Design the shaft of a drone motor. It joins a spinning cap and propeller to two bearings in the fixed base. Heights are from the mounting face, which nothing may pass.

- Bearings: 5 mm bore, at heights 3.5 to 8.5 and 19 to 24. Inner rings are 6.9 mm across. The shaft must slide in both by hand.
- Cap: 5.5 mm bore, from 26 to 30, fitted for good from above.
- Propeller: 5.05 mm bore, from 30 to 38, then an M5 lock nut up to 45.1. The nut is run on with up to 1.6 N m while the cap is held.
- Below the lower bearing: a shim of about 0.5 mm, then an O-ring of 1 mm cord that needs squeezing by a fifth, held by a washer and an M3 screw.
- 45 N upward thrust, up to 14,000 rpm, outdoors.
- 6,000 a year.

Bearing and cap fits differ by hundredths of a millimetre, so the shaft is turned and then ground, in 420 stainless steel, which resists damp without a coating.

The journal is 4.99 mm, loose enough to slide in the bearings. At height 24 a 6.6 mm shoulder rests on the upper inner ring and stays inside its 6.9 mm edge, clear of the shield. An 8 mm collar above it supports the cap.

The cap's seat is 5.535 mm, a 0.035 mm press. It is thicker than the 5 mm propeller end, so that end passes through the cap untouched. With retaining compound the joint must outlast the nut's 1.6 N m.

The shaft's lower end is at 2.2. With a 0.5 mm shim that leaves 0.8 mm for the 1 mm O-ring, which is the fifth asked for. An M3 thread 6 mm deep takes the screw, and the top ends at 46, just past the nut.

CAD program (CadQuery, mm):

```python
"""Motor shaft."""

import cadquery as cq

TUBE_TOP = 24
BEARING_BORE = 5
JOURNAL = BEARING_BORE - 0.01  # g6: it slides in both inner rings, so that the bell goes on and off by hand
SHAFT_PRESS = 0.035
CAP_UNDER = 26
PROP_SEAT = 30
CAP_BORE = 5.5
SHAFT_D = 5
SHAFT_Z = (2.2, 46)
SHAFT_STEP_D, COLLAR_D, COLLAR_Z, SHAFT_TAP = 6.6, 8, 25, 6


def turned(profile):
    """The solid that a profile of (radius, z) sweeps about z."""
    return cq.Workplane("XZ").polyline(profile).close().revolve(360, (0, 0, 0), (0, 1, 0))


(low, high), r, journal, seat = SHAFT_Z, SHAFT_D / 2, JOURNAL / 2, (CAP_BORE + SHAFT_PRESS) / 2

result = turned([(0, low + SHAFT_TAP + 3.25), (1.25, low + SHAFT_TAP + 2.5), (1.25, low + SHAFT_TAP), (1.5, low + SHAFT_TAP), (1.5, low),  # M3
                 (journal - 0.3, low), (journal, low + 0.3), (journal, TUBE_TOP),
                 (SHAFT_STEP_D / 2, TUBE_TOP), (SHAFT_STEP_D / 2, COLLAR_Z),
                 (COLLAR_D / 2, COLLAR_Z), (COLLAR_D / 2, CAP_UNDER), (seat, CAP_UNDER), (seat, PROP_SEAT - 0.7), (r, PROP_SEAT - 0.2),
                 (r, high - 0.6), (r - 0.6, high), (0, high)])
```
